A pool robot shows its state by a strip of light across the front of its lid, seen from the poolside through up to 3 m of water. This piece is the strip's window and holds the lamp board.
- Opening in the lid: about 137 mm wide and 7.3 mm high in the middle, rising about 5 mm towards both ends in a curve. The lid is 3 mm thick, and its outer face, which the strip continues, is curved.
- The opening's walls point forwards and 6° upwards.
- Board: 60 × 8 × 1.6 mm with LEDs, in the middle behind the strip, its midline 2 to 4 mm above the strip's, potted in clear resin after fitting. Its lead, 3.2 mm thick, leaves at the rear.
- The hull floods, so water stands on both sides.
- Fitted from inside the lid; 20,000 a year; sun and 40 °C.

The window has to pass light, take knocks and hold liquid resin, so I mould it in blue-tinted polycarbonate, UV-stabilised for the sun, as one piece with the tray for the board. It is drawn in the direction of the lid's opening, 6° above level, and leaves 0.2 mm all round for glue.

Behind the middle, a tray with walls of 1 to 1.5 mm takes the board, and two ledges set its depth. The board sits higher than the strip, and in the middle its midline is level with the opening's upper edge. Its LEDs must therefore stand about 2.5 mm below that midline, or the lid's skin hides much of their light. I ask the board's designer for this, and for 3.5 mm without LEDs at each end, where the ledges bear. The resin then seals board and lead where they lie. The tray reaches 4 to 6 mm above the strip, so it bears behind the lid's skin there and the lens cannot come out forwards. A notch in its rim lets the lead through. It reaches down to 0.2 mm above the board's back, so liquid resin would run out round the lead: a dab of glue must stop it before pouring.

Towards the ends no board stands behind the strip. There the lens is hollowed to a 2 mm face, which avoids thick sections and sink marks in a surface that everyone sees. In the middle, a tray set behind a solid strip would miss this over 66 mm: between the ledges the face would be 4.7 mm thick, and a ledge joined to the tray's end wall would form one solid about 4.4 mm wide with it, so the face would sink. The hollow therefore runs on between the tray's end walls, with the same 2 mm face and 1.4 mm walls above and below. The end walls are 1.2 mm thick at the face, and each ledge is a 1.2 mm rib that stands 2 mm inside its end wall and still carries the board: 60 % of the face is the usual limit for a rib behind a visible surface. Clear resin runs past the board into the hollow, so it is poured until both board and lead are covered.

The part in CadQuery (millimetres):

```python
"""Light lens, drawn where it sits in the robot: x runs to the rear from the front wheels' axis, and z up from the floor."""

import math
import cadquery as cq

FAR = 400  # reach of cutters
SKIN = 3
DRAFT = 0.7
HULL = [(8, -20, 104, 309, 4.2, 3.4, 185), (22, -20, 108, 323, 4.2, 3.4, 185), (44, -20, 109, 328, 4.2, 3.6, 185),
        (72, -20, 108, 332, 4.2, 3.6, 185), (98, -20, 107, 329, 4.2, 3.4, 185), (122, -20, 106, 321, 4.2, 3.1, 185),
        (138, -20, 105, 311, 4.2, 2.8, 185), (147, -18, 104.5, 302, 4.2, 2.6, 182), (151, -11, 104, 297, 4.2, 2.5, 180),
        (155, -2, 103.5, 291, 4.0, 2.5, 178), (161, 4, 102.5, 283, 3.8, 2.4, 175), (167, 5, 101.5, 273, 3.5, 2.4, 172),
        (171, -2, 100.5, 266, 3.2, 2.4, 170), (174, -10, 100, 260, 3.1, 2.4, 168), (180, -13, 98.5, 249, 3.0, 2.4, 166),
        (187, -8, 96.5, 241, 3.1, 2.4, 164), (196, 3, 93, 241, 3.1, 2.4, 162), (204, 14, 89, 247, 3.1, 2.5, 160),
        (211, 25, 84.5, 258, 3.1, 2.6, 160), (219, 39, 78, 254, 2.9, 2.6, 160), (225, 54, 71, 241, 2.6, 2.4, 158),
        (229, 70, 56, 211, 2.4, 2.2, 150), (232, 94, 32, 176, 2.1, 2.0, 138), (233.5, 120, 10, 144, 2.0, 2.0, 132)]
STRIP_HALF, STRIP_Z, STRIP_H, STRIP_RISE = 68, 174.5, 7, 7.5
LENS_BACK = [(4, 33), (7, 48), (12, 58), (17.5, 66), (17.5, 120)]  # right half of the lens' open back
LEAD_D = 3.2
LID_DRAW = 6  # the lid leaves its mould this far above level
LIGHT_AT, LIGHT_SIZE = (0.5, 0, 180.5), (60, 8)
SIDES = (-1, 1)


def polar(r, angle):
    return r * math.cos(math.radians(angle)), r * math.sin(math.radians(angle))


def blend(rows, t):
    """The row at t (0 to len - 1) on the cubic B-spline that the rows control; it passes through the first and the last."""
    beyond = lambda a, b: tuple(2 * p - q for p, q in zip(a, b))
    rows = [beyond(rows[0], rows[1]), *rows, beyond(rows[-1], rows[-2])]
    k = max(min(int(t), len(rows) - 4), 0)
    u = t - k
    weights = ((1 - u) ** 3, 3 * u ** 3 - 6 * u * u + 4, -3 * u ** 3 + 3 * u * u + 3 * u + 1, u ** 3)
    return [sum(w * v for w, v in zip(weights, column)) / 6 for column in zip(*rows[k:k + 4])]


def plan_ring(z, front, half, rear, n_front, n_rear, mid, steps=26):
    """Evenly spaced points round a plan outline of two superellipses, from the rear."""
    fine = []
    for k in range(241):
        c, s = polar(1, k * 0.75)
        n, reach = (n_rear, rear - mid) if c > 0 else (n_front, mid - front)
        size = (abs(c) ** n + abs(s) ** n) ** (-1 / n)
        fine.append(cq.Vector(mid + reach * c * size, half * s * size, z))
    run = [0]
    for a, b in zip(fine, fine[1:]):
        run.append(run[-1] + (b - a).Length)
    side, i = [], 0
    for k in range(1, steps):
        s = run[-1] * k / steps
        while run[i + 1] <= s:
            i += 1
        side.append(fine[i] + (fine[i + 1] - fine[i]) * ((s - run[i]) / (run[i + 1] - run[i])))
    return [fine[0], *side, fine[-1], *(cq.Vector(p.x, -p.y, p.z) for p in reversed(side))]


def skin_points(rows):
    """Rings of (point, outward normal) on the skin through the rows."""
    rings = []
    for k in range(2 * len(rows) - 1):
        below, ring, above = (plan_ring(*blend(rows, k / 2 + step)) for step in (-0.05, 0, 0.05))
        rings.append([(p, (ring[(i + 1) % len(ring)] - ring[i - 1]).cross(above[i] - below[i]).normalized()) for i, p in enumerate(ring)])
    return rings


HULL_POINTS = skin_points(HULL)


def hull(depth=0.0):
    """The solid that lies depth under the skin."""
    rings = [[p - normal * depth for p, normal in ring] for ring in HULL_POINTS]
    for end, z in ((0, HULL[0][0] - depth / 2), (-1, HULL[-1][0] - depth)):
        rings[end] = [cq.Vector(p.x, p.y, z) for p in rings[end]]
    wires = [
        cq.Wire.assembleEdges([cq.Edge.makeSpline(ring, periodic=True, parameters=list(range(len(ring) + 1)))])
        for ring in rings
    ]
    return cq.Workplane(obj=cq.Solid.makeLoft(wires))


def in_light_frame(body):
    return body.rotate((0, 0, 0), (0, 1, 0), LID_DRAW).translate(LIGHT_AT)


def tapered_x(u0, u1, v0, v1, x0, x1, angle=DRAFT):
    """A rectangle in y and z drawn from x0 to x1 in the light's frame, narrowing by the draft angle."""
    way = 1 if x1 > x0 else -1
    plane = cq.Plane(origin=(x0, (u0 + u1) / 2, (v0 + v1) / 2), xDir=(0, way, 0), normal=(way, 0, 0))
    return in_light_frame(cq.Workplane(plane).rect(u1 - u0, v1 - v0).extrude(abs(x1 - x0), taper=angle))


def strip_zone(gap=0.0):
    """The light strip's outline, drawn back along the lid's draw and widening for its draft."""
    def section(depth, grow):
        ys = [(STRIP_HALF + grow) * k / 3 for k in range(-3, 4)]
        low = [(y, STRIP_Z + 1 - grow + STRIP_RISE * (y / STRIP_HALF) ** 2) for y in ys]
        high = [(y, z + STRIP_H + 2 * grow) for y, z in reversed(low)]
        along, up = polar(depth, -LID_DRAW)
        return (
            cq.Workplane("YZ", origin=(-20 + along, 0, up))
            .spline(low)
            .lineTo(*high[0])
            .spline(high)
            .close()
            .val()
        )
    return cq.Workplane(obj=cq.Solid.makeLoft([section(0, gap - 0.2), section(70, gap + 0.8)], True))


def light_tray(wall=0.0):
    w, h = (size / 2 + 0.4 + wall for size in LIGHT_SIZE)
    return tapered_x(-w, w, -h, h, 5, -16)


def lead_notch():
    return tapered_x(-LEAD_D / 2 - 0.1, LEAD_D / 2 + 0.1, 3, 7, 5, 0.2)


def behind_lens():
    right = [*LENS_BACK, (FAR, LENS_BACK[-1][1])]
    left = [(x, -y) for x, y in reversed(right)]
    return in_light_frame(cq.Workplane("XY").polyline(right + left).close().extrude(FAR, both=True))


def face_rib(y, end):
    """A rib behind the face, out to x = end; its 1.2 mm are 60 % of the face, against sink marks."""
    return tapered_x(y - 0.6, y + 0.6, -5, 5, -10, end, 0.5)


ledges = [face_rib(s * (LIGHT_SIZE[0] / 2 - 2.2), -1.6) for s in SIDES]
end_walls = [face_rib(s * (LIGHT_SIZE[0] / 2 + 1), 6) for s in SIDES]
# the board's room above the strip; the end walls bound it, and below it opens into the strip's hollow
board_room = tapered_x(-LIGHT_SIZE[0] / 2 - 1, LIGHT_SIZE[0] / 2 + 1, -3, LIGHT_SIZE[1] / 2 + 0.4, 5, -16)
hollow = strip_zone(-1.4).intersect(hull(2)).union(board_room.intersect(hull(SKIN + 1.7)))
for rib in ledges + end_walls:
    hollow = hollow.cut(rib)

result = (
    strip_zone()
    .intersect(hull())
    .union(light_tray(1.5).intersect(hull(SKIN + 0.2)))
    .cut(behind_lens())
    .cut(lead_notch())
    .cut(hollow)
)
```
